Two servo motors and their cables sit on the turning part of a laser cutting robot and need a hood against sparks, dust and splashes (IP54).

Coordinates: x forward, y left, z up; origin on the waist axis at the mounting face, in mm.

- Motor 1: 130 square, axis level along y at x = 150, z = 525, reaching y = 160 with its plugs.
- Motor 2: 130 square, upright at x = 0, y = 108, from the deck to z = 545. A 56 mm pipe at the origin ends at z = 358, and cables rise from it.
- The hood closes against an upright wall at y = −35 with M5 threads at (x, z) = (260, 535), (214, 616), (131, 634), (−146, 560) and (−146, 410).
- The deck is at z = 356 at the wall, falls away from it by 1° and ends at y = 184, where its corners at x = ±78 are rounded, starting 30 mm along each edge. At the wall it reaches from x = −138 to 218. A 3 mm thick rubber strip round its edge seals a small gap above it.
- It goes on and comes off along y, with both motors in place.
- Air inside warms and cools.
- 300 a year.

Hot spatter rules out a thin plastic hood, and the shape curves round two crossed motors, which sheet would need many seams to follow. At 300 a year a cored sand casting in A356 gives it in one piece.

The wall is 3.8 mm at the rim and grows to about 5 mm at the closed end. The hood is about 430 × 285 × 285 mm over its lugs and narrows away from its open side, so the pattern draws. That leaves room above and behind the plugs for cables to bend.

Its floor would strike the upright motor and the rising cables on the way in. A 164 mm wide notch, open toward the wall, lets the floor slide past both. Square inner corners would reach past the deck's rounded corners and the strip, and leave openings of about 11 × 5.5 and 9 × 3.5 mm, so the hood would miss IP54. These two corners are therefore rounded to a radius of 31 mm, seen from above; the motor's flange, whose corners are turned off to 165 mm across, keeps 10 mm of room.

Five 22 mm lugs stand on the rim at the threads. They are cast with 1.5 mm to spare and faced to 8 mm, so the screw heads sit flat. The rim clears the deck by 3 mm at the wall. Rim and wall are both left as cast, with no gasket between them, so they can gape by up to about 1 mm, and a dry joint would miss IP54 too. A 3 mm bead of silicone sealant therefore goes all along the rim where it meets the wall, each time the hood is fitted. The hood's lower side edges are rounded and stand clear of the deck's rubber strip near the wall, by up to 8 mm at the rear and 3 mm at the front, which would miss IP54 as well if left open. Once the hood is on, both gaps are filled from outside with the same sealant, from the wall to where the strip touches the floor, at about y = 105 at the rear and 60 at the front. Before the hood comes off, the sealant is cut through. Two 6 mm holes take membrane vents, which let the air breathe without letting water in.

CAD program (CadQuery, mm):

```python
"""Turret cover."""

import math
from itertools import accumulate
import cadquery as cq

DRAFT = 1.5  # the pattern maker's small fillets are left out
VENT = 6


def polar(radius, angle, u=0, v=0):
    return u + radius * math.cos(math.radians(angle)), v + radius * math.sin(math.radians(angle))


def inset(corners, by):
    """An anticlockwise outline of (u, v, length of the corner's rounding), moved inward."""
    out = []
    for a, b, c in zip(corners[-1:] + corners, corners, corners[1:] + corners[:1]):
        first, second = math.atan2(b[1] - a[1], b[0] - a[0]), math.atan2(c[1] - b[1], c[0] - b[0])
        half = ((second - first + math.pi) % math.tau - math.pi) / 2
        out.append((*polar(by / math.cos(half), math.degrees(first + half) + 90, *b[:2]), max(b[2] - by * math.tan(half), 2)))
    return out


SHOULDER = (150, 525)  # motor 1's axis: forward of the waist axis, and above the mounting face
MOTOR_Y = -35
COVER_WALL, LUG, LUG_THICK = 4.5, 22, 8
LUG_HOLE = 5.5  # clearance for an M5 screw
LUG_STOCK, LUG_SEAT = 1.5, (50, 20)  # each lug is faced for its screw's head: the face's diameter, and how far outside the screw its centre lies
# Silicone sealant closes the rim against the wall, and the lower side edges against the deck's rubber strip
TURRET_COVER = [
    (MOTOR_Y, [(-138, 359, 20), (222, 359, 14), (246, 470, 10), (260, 560, 50), (172, 648, 66), (80, 605, 18), (35, 634, 20), (-138, 634, 45)]),
    (110, [(-135, 362, 20), (166, 362, 14), (217, 450, 10), (233, 552, 40), (168, 620, 45), (84, 601, 18), (36, 630, 20), (-135, 630, 45)]),
    (208, [(-132, 365, 20), (122, 365, 14), (150, 412, 10), (162, 560, 20), (138, 597, 18), (88, 598, 18), (40, 624, 20), (-132, 624, 42)]),
    (240, [(-122, 369, 18), (108, 369, 13), (131, 404, 9), (134, 560, 12), (120, 583, 10), (88, 586, 14), (44, 596, 20), (-122, 596, 28)]),
    (250, [(-106, 380, 12), (98, 380, 9), (116, 408, 6), (119, 558, 7), (110, 572, 7), (86, 573, 12), (46, 578, 20), (-106, 578, 16)]),
]
TURRET_LUG_WAYS = (5, 55, 100, 180, 180)
TURRET_LUGS = [*(polar(reach, angle, *SHOULDER) for reach, angle in zip((110, 111, 111), TURRET_LUG_WAYS)), (-146, 560), (-146, 410)]
# Round motor 2 and the pipe: its width at the wall, its end along y and the rounding of its inner corners, which keeps them over the deck; its ends along z
TURRET_NOTCH = (164, 184, 30), (338, 382)
# Holes for membrane vents, square to a slanted wall: a point on the wall and the way out of it
TURRET_VENTS = [((230, 96.5, 528), (24, 5, 1)), ((83, 95, 605.5), (3, 1, 30))]


def rounded(corners, plane):
    """A wire within (u, v, rounding): each corner is an arc that starts so far before it."""
    points, edges, ends = [cq.Vector(u, v) for u, v, _ in corners], [], []
    for a, b, c, (_, _, length) in zip(points[-1:] + points, points, points[1:] + points[:1], corners):
        ends.append((b + (a - b).normalized() * length, b - a, b + (c - b).normalized() * length))
    for (start, way, end), (following, _, _) in zip(ends, ends[1:] + ends[:1]):
        if (end - start).Length:
            edges.append(cq.Edge.makeTangentArc(start, way, end))
        edges.append(cq.Edge.makeLine(end, following))
    return cq.Wire.assembleEdges(edges).moved(cq.Location(plane))


def skin(stations, ease=14, count=26):
    """A smooth solid through outlines at stations along y: straight between them, eased over each."""
    rows = [[level, *(value for corner in corners for value in corner)] for level, corners in stations]
    run = [0, *accumulate(math.hypot(b[0] - a[0], max(abs(q - p) for p, q in zip(a[1:], b[1:]))) for a, b in zip(rows, rows[1:]))]
    rates = [[(q - p) / (t - s) for p, q in zip(a, b)] for a, b, s, t in zip(rows, rows[1:], run, run[1:])]
    sections = []
    for k in range(count):
        s = run[-1] * k / (count - 1)
        row = [value + rate * s for value, rate in zip(rows[0], rates[0])]
        for knee, before, after in zip(run[1:], rates, rates[1:]):
            half = min(ease, run[-1] - knee)
            past = max(s - knee, 0) if abs(s - knee) >= half else (s - knee + half) ** 2 / (4 * half)
            row = [value + (q - p) * past for value, p, q in zip(row, before, after)]
        plane = cq.Plane.named("XZ", (0, round(row[0], 6), 0))
        sections.append(rounded(list(zip(row[1::3], row[2::3], row[3::3])), plane))
    return cq.Workplane(obj=cq.Solid.makeLoft(sections))


def cast_hood(stations, lugs):
    casting = skin(stations)
    height = LUG_THICK + LUG_STOCK
    for u, v in lugs:
        lug = cq.Solid.makeCone(
            LUG / 2, LUG / 2 - height * math.tan(math.radians(3)), height, cq.Vector(u, MOTOR_Y, v), cq.Vector(0, 1, 0)
        )
        casting = casting.union(cq.Workplane(obj=lug))
    return casting


def hood_room(stations, notch):
    """A cover's hollow, open at its first station."""
    shares = [(0.3, 0.85 + 0.08 * k) for k in range(len(stations) - 2)] + [(0.6, 0.9), (1.1, 0.4)]  # of the wall, along y and inward
    room = skin([(level - along * COVER_WALL, inset(corners, inward * COVER_WALL)) for (level, corners), (along, inward) in zip(stations, shares)])
    (width, end, rounding), (low, high) = notch
    near, far = width / 2, width / 2 - (end - MOTOR_Y) * math.tan(math.radians(DRAFT))
    outline = rounded(
        [(-near, MOTOR_Y, 0), (near, MOTOR_Y, 0), (far, end, rounding), (-far, end, rounding)],
        cq.Plane.named("XY", (0, 0, low)),
    )
    return room.union(cq.Workplane(obj=cq.Solid.extrudeLinear(outline, [], cq.Vector(0, 0, high - low))))


body = cast_hood(TURRET_COVER, TURRET_LUGS)
room = hood_room(TURRET_COVER, TURRET_NOTCH)
piece = body.cut(room)

# The seats and holes of the cover's screws
lug_seats = (
    cq.Workplane("XZ", origin=(0, MOTOR_Y + LUG_THICK, 0))
    .pushPoints([polar(LUG_SEAT[1], way, *lug) for lug, way in zip(TURRET_LUGS, TURRET_LUG_WAYS)])
    .circle(LUG_SEAT[0] / 2)
    .extrude(-LUG_STOCK)
)
lug_holes = (
    cq.Workplane("XZ", origin=(0, MOTOR_Y, 0))
    .pushPoints(TURRET_LUGS)
    .circle(LUG_HOLE / 2)
    .extrude(-(LUG_THICK + LUG_STOCK))
)
piece = piece.cut(lug_seats).cut(lug_holes)

for at, way in TURRET_VENTS:
    vent = (
        cq.Workplane(cq.Plane(origin=at, normal=way))
        .workplane(offset=1)
        .circle(VENT / 2)
        .extrude(-(COVER_WALL + 3))
    )
    piece = piece.cut(vent)

result = piece
```
